Four bolts hold a hollow plastic arm at its shoulder, and inside the arm no hand or spanner can reach them. Design the piece that receives two of these bolts; a second one, turned half round, receives the others.

Measure from the centre of the end wall's inner face. The wall is 3 mm thick and nearly round: its inner edge lies about 37.1 mm from the centre at the top, and 39 mm at the bottom. The arm bends down from there, so 4.8 mm further in, its side is only about 36.2 mm above the centre. A window of 64 x 25 mm, corners 4 mm, is cut through its middle, long side level, and the piece must go in that way. Its two M5 x 16 bolts arrive at (±13, 19.5), and reach 5.2 mm beyond the wall's inner face; so does a 4 mm pin at (0, 22).

A pull on the arm loads each bolt with about 386 N beyond its preload, and the plastic must not be crushed or bent. Damp air can reach it. 800 a year.

The piece has to be its own nut and also spread the pull over as much of the wall as possible, yet pass a 64 x 25 mm window.

A segment of a disc does both. Its radius is 35.5 mm, so at the top only about 1.6 mm of wall stays free between it and the arm's side, and the plate's far face clears the bend by about 0.7 mm. The straight edge lies 12.5 mm from the centre, level with the window's edge, so the plate covers the wall right from there. That makes it 23 mm high. With 4 mm radii at the two corners its width falls to 61.7 mm, and it goes through the window flat.

At 4.76 mm, S235 gives the M5 threads nearly one diameter of engagement, which soft plastic or thin sheet could not. A 5 mm hole clears the pin, so the threads alone place the plate. No hand can hold it once the arm is at the shoulder, so it is bonded to the wall beforehand, with two bolts put through the wall's holes to line it up. The bond only keeps it there until the real bolts bite. It is cut by laser, tapped in a jig and zinc plated against damp.

The part in FreeCAD (millimetres):

```python
"""Arm backing."""

import math

import FreeCAD as App
import Part
from FreeCAD import Vector

SIDES = (-1, 1)


def grid(dx, dy, x=0.0, y=0.0):
    """Four places, dx by dy apart, round x, y."""
    return [(x + i * dx / 2, y + j * dy / 2) for j in SIDES for i in SIDES]


ARM_BOLTS = grid(26, 39)
ARM_DOWELS = [(0, s * 22) for s in SIDES]
ROOT_R, ROOT_WAY = 35.5, (64, 25, 4)  # two backing plates go in by this window, and clamp the arm's end wall on a washer as wide as the arm
PLATE = 4.76


def blank(outline, holes=()):
    """What the laser cuts: an outline, and round holes as (places, diameter)."""
    flat = Part.Face(outline)
    for places, d in holes:
        for x, y in places:
            circle = Part.Circle(Vector(x, y, 0), Vector(0, 0, 1), d / 2)
            flat = flat.cut(Part.Face(Part.Wire(circle.toShape())))
    return flat.Faces[0]


BACKING_TAPS = [(ARM_BOLTS[2:], 5)]


def backing_blank():
    r = ROOT_WAY[2]
    low = ROOT_WAY[1] / 2

    # centre of the right corner's fillet, tangent to the straight side and the rim
    cy = low + r
    cx = math.sqrt((ROOT_R - r) ** 2 - cy ** 2)
    end = math.atan2(cy, cx)
    mid = (end - math.pi / 2) / 2

    start = Vector(cx, low, 0)
    middle = Vector(cx + r * math.cos(mid), cy + r * math.sin(mid), 0)
    rim = Vector(ROOT_R * math.cos(end), ROOT_R * math.sin(end), 0)
    start_l, middle_l, rim_l = [Vector(-p.x, p.y, 0) for p in (start, middle, rim)]

    outline = Part.Wire([
        Part.LineSegment(start_l, start).toShape(),
        Part.Arc(start, middle, rim).toShape(),
        Part.Arc(rim, Vector(0, ROOT_R, 0), rim_l).toShape(),
        Part.Arc(rim_l, middle_l, start_l).toShape(),
    ])
    return blank(outline, [(ARM_DOWELS[1:], 5)])


flat = backing_blank()
thickness = PLATE
taps = BACKING_TAPS

piece = flat.extrude(Vector(0, 0, thickness))
for places, d in taps:
    for x, y in places:
        piece = piece.cut(Part.makeCylinder(d / 2, thickness + 2, Vector(x, y, -1)))

result = piece
Part.show(result)
```
